We need a rail wheel for a carriage that moves sheets of glass at 0.42 m/s. It carries up to 20 kN, and on the driven axle up to 400 N m.

Dimensions are from the middle of the rail's head and its top. The head is 38 wide and 19 deep, and the two rails' gauge strays by 3 to 5 mm as laid. The axle is a plain 40 mm bar, 80 above the rail. It has a 10 mm cross hole 33 outboard of the rail's middle, and it's pushed in once the wheel is in place. Upright plates stand 50 to each side of the rail's middle. Each carriage has four wheels; that makes 160 a year.

The axle's height fixes a tread of 160 mm. Everything is round apart from one cross hole, so the wheel is turned from C45, which wears better than mild steel.

One flange, on the inboard side, guides the wheel. It's 12 deep, so it can't touch below the 19 mm head. Its root lies 24 from the rail's middle, which leaves 5 mm to the head and covers the gauge's scatter. The tread runs from there to 24 outboard, with a small bevel at the end.

An 80 mm hub carries on outboard to 42, with a 10 mm hole right through at 33 to meet the one in the axle. A pin there takes 400 N m / 0.04 m = 10 kN on each shear plane, and no keyway has to be cut into a long bar. Hub and flange stay 8 and 14 mm clear of the plates.

CAD program (build123d, mm):

```python
"""Travel wheel. Its axis is z, which points outboard and lies 80 above the rail; z = 0 is the flange's root, 24 inboard of the rail's middle."""

from build123d import *

AXLE_D = 40
WHEEL_D = 160
WHEEL_PIN = 57
X = Vector(1, 0, 0)
Z = Vector(0, 0, 1)
CUT, STANDING = Mode.SUBTRACT, (Align.CENTER, Align.CENTER, Align.MIN)


def at(origin, z=Z, x=None):
    return Location(Plane(origin, x_dir=x, z_dir=z))


def rods(d, starts, along, length, mode=Mode.ADD):
    with Locations(*[at(start, along) for start in starts]):
        Cylinder(d / 2, length, align=STANDING, mode=mode)


def holes(d, mouths, along, depth):
    rods(d, mouths, along, depth, CUT)


def contour(corners, plane=Plane.XY):
    """A sketch through corners (x, y) or (x, y, radius)."""
    with BuildSketch(plane) as outline:
        with BuildLine():
            Polyline(*[corner[:2] for corner in corners], close=True)
        make_face()
        for x, y, r in (corner for corner in corners if len(corner) == 3):
            fillet(outline.vertices().sort_by_distance((x, y, 0))[0], r)
    return outline.sketch


def turned(profile):
    """A half section (radius, z), turned about z."""
    revolve(contour(profile, Plane.XZ), axis=Axis.Z)


with BuildPart() as piece:
    r, b = WHEEL_D / 2, AXLE_D / 2
    turned([(b + 1, -12), (r + 11, -12), (r + 12, -11), (r + 12, -2.5), (r, 0), (r, 46), (r - 2, 48), (40, 48), (40, 65), (39, 66), (b + 1, 66), (b, 65), (b, -11)])
    holes(10, [(40, 0, WHEEL_PIN)], -X, 80)

result = piece.part
```
